Design the core of a small electromagnet that pulls an iron bar down about 100 times a second. Datum is the core's lower face, which stands on a steel base.

An M4 countersunk screw comes up through the base and reaches 7 mm into the core. The upper face is the magnet's pole, 28.8 mm above the datum. On one of the two cores in each machine the bar strikes this face at every stroke.

The winding sits between two insulating washers, 1.5 mm thick with 8.2 mm bores, both put on from below. The lower one lies from 3.0 to 4.5 mm, the upper one from 25.0 to 26.5 mm, and each must be stopped on its outer side. The taped winding space starts at 8.3 mm diameter. The machine is wiped, not washed. We need 800 a year.

The core has to carry flux and lose it quickly, so it is mild steel S235, turned from bar and blackened against rust.

The shank is 8 mm, which fits the washers and leaves 0.15 mm a side for tape. A head of 10 mm, 2.3 mm thick, stops the upper washer at 26.5 mm and widens the pole face. The lower washer has to go on from below, so its stop can't be solid: a groove 7 mm in diameter and 0.95 mm wide, ending at 3.0 mm, takes a standard size 7 E-clip.

The M4 thread is 9 mm deep for a screw that enters 7 mm, and the drill goes deeper still to give the tap room. Groove and thread together leave 26 mm² of core, the tightest place for the flux, though the steel screw carries some of it. Both rims have 0.3 mm chamfers.

The part in OpenSCAD (millimetres):

```openscad
// Core.

$fn = 96;

M4 = 4;
M4_DRILL = 3.3;
// drilled beyond a blind thread; chamfer on turned pieces
RUN_OUT = 1.2;
EDGE = 0.3;
CORE_L = 28.8;
CORE_HEAD_D = 10;
CORE_HEAD_T = 2.3;
CORE_D = 8;
CORE_TAP = 9;
CLIP_GROOVE = 7;
CLIP_SLOT = 0.95;
CHEEK_Z = 3;
eps = 0.01;

// A solid of revolution about z from points [radius, z].
module turned(points) {
    rotate_extrude() polygon(points);
}

// The room of a blind M4 hole: the thread, and the drill that goes ahead of it.
module tapped(depth) {
    drill_depth = depth + RUN_OUT;
    turned([
        [0, -eps],
        [M4 / 2, -eps],
        [M4 / 2, depth],
        [M4_DRILL / 2, depth],
        [M4_DRILL / 2, drill_depth],
        [0, drill_depth + 0.3 * M4_DRILL]
    ]);
}

module core() {
    turned([
        [0, 0],
        [CORE_D / 2 - EDGE, 0],
        [CORE_D / 2, EDGE],
        [CORE_D / 2, CORE_L - CORE_HEAD_T],
        [CORE_HEAD_D / 2, CORE_L - CORE_HEAD_T],
        [CORE_HEAD_D / 2, CORE_L - EDGE],
        [CORE_HEAD_D / 2 - EDGE, CORE_L],
        [0, CORE_L]
    ]);
}

// clip groove
module groove() {
    translate([0, 0, CHEEK_Z - CLIP_SLOT])
        linear_extrude(CLIP_SLOT)
            difference() {
                circle(d = CORE_D + 1);
                circle(d = CLIP_GROOVE);
            }
}

difference() {
    core();
    groove();
    tapped(CORE_TAP);
}
```
